At the end of each of a drone's four arms, one motor points up and one points down. The housing there is split at the level of the arm's axis; design the half that carries one motor. Distances count inward from the rotor's axis.

- Arm: a 30 mm tube, 1.5 mm thick, that ends at 50 mm. It has 4.2 mm holes above and below at 73 mm. The controller's leads come through it.
- Motor: 38 mm base, four M3 threads on a 25 mm circle, 5 mm deep.
- Speed controller, inside: 52 × 28 × 11 mm, potted. Its flat heat plate must shed its heat through the housing; M3 screws go through ears 19 mm to each side, which lie 6 mm off the plate.
- Motor leads need a 12 mm grommet.
- Load: 108 N from both motors together, and 1.55 N m of torque each.
- Spray, and the controller's heat.
- 1,600 a year.

A housing that also cools a controller should be metal, and 1,600 a year pays for one die. I make the upper and lower halves identical: each is tapped on one side and has clearance holes on the other, so a half turned over bolts to its twin.

It is die-cast in A380 with 2.5 mm walls and 2° of draft outside, and powder-coated, for spray pits the bare alloy. The joint has no seal, so the controller has to be a potted one. The pod is 74 mm wide and 18 mm high, enough for the controller. Inside, a raised pad gives the heat plate a flat seat, and two bosses take its screws. The motor's countersunk screws sit in the same pad, under the controller.

The neck grips the tube from 50 to 93 mm with three screws a side. Each half stops 0.25 mm short of the split there, so the screws clamp the tube and not the faces. Raised bands tie each pair of screws over the neck. A cast peg enters the tube's hole and stops the mount from turning or sliding off. The moment at the neck's end is only 108 × 0.093 = 10 N m.

The part in build123d (millimetres):

```python
"""Motor mount. The rotor's axis is z, toward the motor; x points outward along the arm, so distances inward are negative."""

import functools
import math
from build123d import *

M3_CLEAR = 3.4
M3_SINK = 6.8
ARM_ANGLES = (45, 135, 225, 315)
ARM_D = 30
ARM_WALL = 1.5
POD_OUTLINE, POD_R, POD_H, POD_WALL, POD_DRAFT = [(40, 15), (22, 37), (-18, 37), (-50, 25)], 10, 18, 2.5, 2
POD_BOLTS, POD_BOSS = [(29.5, 20), (-33, 26)], 8
NECK_FROM, NECK_TO, NECK_HALF, NECK_SLIT, NECK_EAR = -93, -50, 26, 0.5, 3
NECK_BOLTS, NECK_BOLT_Y, NECK_BOSS_H, BAND_W, BAND_R = (-59, -73, -87), 21, 9, 4, 19.5
PEG_X = -73
PEG_D = 4
LEAD_X = -37
LEAD_HOLE = 12
ESC = (52, 28, 11)
ESC_X = 5
ESC_PAD = 1
ESC_SCREW = 19
ESC_BOSS = (7, 6)
ESC_TAP = 5.5
ESC_Z = POD_H - POD_WALL - ESC_PAD
MOTOR_PCD = 25
LOW = (Align.CENTER, Align.CENTER, Align.MIN)
HIGH = (Align.CENTER, Align.CENTER, Align.MAX)
CUT = Mode.SUBTRACT


def cone(d):
    """Height of a 118 degree drill point over a step of d in diameter."""
    return d / 2 / math.tan(math.radians(59))


def half_section(outside, inside=None):
    inside = inside or [(0, outside[0][1]), (0, outside[-1][1])]
    with BuildSketch(Plane.XZ) as section:
        Polygon(*[(d / 2, z) for d, z in outside + inside[::-1]], align=None)
    return section.sketch


def turned(outside, inside=None):
    with BuildPart() as part:
        revolve(half_section(outside, inside), Axis.Z)
    return part.part


def tapped_hole(d, pitch, depth, spare=3):
    """A blind thread down from z = 0, over a core hole that is some pitches deeper."""
    core, floor = d - pitch, -depth - spare * pitch
    return turned([(0.01, floor - cone(core)), (core, floor), (core, -depth), (d, -depth), (d, 0)])


def pod_outline(inset=0):
    with BuildSketch() as outline:
        Polygon(*POD_OUTLINE, *[(x, -y) for x, y in POD_OUTLINE[::-1]], align=None)
        fillet(outline.vertices(), POD_R)
        if inset:
            offset(amount=-inset)
    return outline.sketch


MOUNT_BOLTS = [(x, y, POD_H) for x, y in POD_BOLTS] + [(x, NECK_BOLT_Y, NECK_BOSS_H) for x in NECK_BOLTS]
MOTOR_BOLTS = [(MOTOR_PCD / 2 * math.cos(math.radians(a)), MOTOR_PCD / 2 * math.sin(math.radians(a))) for a in ARM_ANGLES]
ESC_BOLTS = [(ESC_X, side * ESC_SCREW) for side in (-1, 1)]
MOUNT_TAP = 8


@functools.cache
def mount_outside():
    """The mount's half as a solid, with its face to the other half at z = 0."""
    with BuildPart() as neck:
        with Locations((NECK_FROM, 0, 0)):
            Cylinder(ARM_D / 2 + POD_WALL, NECK_TO - NECK_FROM + 2 * POD_WALL, rotation=(0, 90, 0), align=LOW)
        with BuildSketch():
            with Locations((NECK_FROM, 0)):
                RectangleRounded(NECK_TO - NECK_FROM + 2 * POD_R, 2 * NECK_HALF, 4, align=(Align.MIN, Align.CENTER))
        extrude(amount=NECK_EAR, taper=POD_DRAFT)
        with Locations(*[(x, side * NECK_BOLT_Y) for x in NECK_BOLTS for side in (-1, 1)]):
            Cone(POD_BOSS / 2 + 0.3, POD_BOSS / 2 - 0.2, NECK_BOSS_H, align=LOW)
        for x in NECK_BOLTS:
            add(neck_band(x))
        with BuildSketch():
            with Locations((NECK_FROM + 0.1, 0)):
                Rectangle(4 * ARM_D, 4 * ARM_D, align=(Align.MIN, Align.CENTER))
        extrude(amount=ARM_D, taper=POD_DRAFT, mode=Mode.INTERSECT)
    with BuildPart() as pod:
        extrude(pod_outline(), POD_H, taper=POD_DRAFT)
        fillet(pod.faces().sort_by(Axis.Z)[-1].edges(), 1)
        add(neck.part)
    return pod.part


def neck_band(x):
    with BuildPart() as band:
        with BuildSketch():
            with Locations((x, 0)):
                Rectangle(BAND_W, 2 * NECK_BOLT_Y)
        extrude(amount=ARM_D, taper=POD_DRAFT)
        with Locations((x, 0, 0)):
            Cylinder(BAND_R, ARM_D, rotation=(0, 90, 0), mode=Mode.INTERSECT)
    return band.part


@functools.cache
def mount_casting():
    with BuildPart() as room:
        extrude(pod_outline(POD_WALL), POD_H - POD_WALL, taper=POD_DRAFT + 0.5)
        fillet(room.faces().sort_by(Axis.Z)[-1].edges(), 1.2)
        with Locations(*[(x, side * y) for x, y in POD_BOLTS for side in (-1, 1)]):
            Cone(POD_BOSS / 2 - 0.3, POD_BOSS / 2 + 0.5, POD_H, align=LOW, mode=CUT)
        with BuildSketch(Plane.XY.offset(POD_H - POD_WALL)):
            with Locations((ESC_X, 0)):
                RectangleRounded(*ESC[:2], 2)
        extrude(amount=-ESC_PAD, taper=6, mode=CUT)
        with Locations(*[(x, y, ESC_Z - ESC_BOSS[1]) for x, y in ESC_BOLTS]):
            Cone(ESC_BOSS[0] / 2, ESC_BOSS[0] / 2 + 0.4, ESC_BOSS[1] + ESC_PAD, align=LOW, mode=CUT)
    with BuildPart() as mount:
        add(mount_outside())
        add(room.part, mode=CUT)
        with Locations((NECK_TO, 0, 0)):
            Cylinder(ARM_D / 2, 2 * ARM_D, rotation=(0, 90, 0), align=HIGH, mode=CUT)
            Cylinder(ARM_D / 2 - 2, 2 * POD_R, rotation=(0, 90, 0), mode=CUT)
            Box(2 * ARM_D, 4 * ARM_D, NECK_SLIT / 2, align=(Align.MAX, Align.CENTER, Align.MIN), mode=CUT)
        with Locations((PEG_X, 0, ARM_D / 2 - ARM_WALL)):
            Cone(PEG_D / 2 - 0.2, PEG_D / 2, ARM_WALL + 0.3, align=LOW)
        with Locations((LEAD_X, 0, POD_H)):
            Cone(LEAD_HOLE / 2 + 0.25, LEAD_HOLE / 2, POD_WALL + 1, align=HIGH, mode=CUT)
    return mount.part


with BuildPart() as mount:
    add(mount_casting())
    with Locations(*[(x, -y) for x, y, _ in MOUNT_BOLTS]):
        Cylinder(M3_CLEAR / 2, POD_H, align=LOW, mode=CUT)
    with Locations(*[Pos(x, y, ESC_Z) * Rot(180, 0, 0) for x, y in MOTOR_BOLTS]):
        CounterSinkHole(M3_CLEAR / 2, M3_SINK / 2, POD_H - ESC_Z, 90)
    with Locations(*[Pos(x, y, ESC_Z - ESC_BOSS[1]) * Rot(180, 0, 0) for x, y in ESC_BOLTS]):
        add(tapped_hole(3, 0.5, ESC_TAP, 2), mode=CUT)
    with Locations(*[(x, NECK_BOLT_Y) for x in NECK_BOLTS]):
        Cylinder(1.5, NECK_BOSS_H, align=LOW, mode=CUT)
    with Locations(*[Pos(x, y) * Rot(180, 0, 0) for x, y in POD_BOLTS]):
        add(tapped_hole(3, 0.5, MOUNT_TAP), mode=CUT)

result = mount.part
```
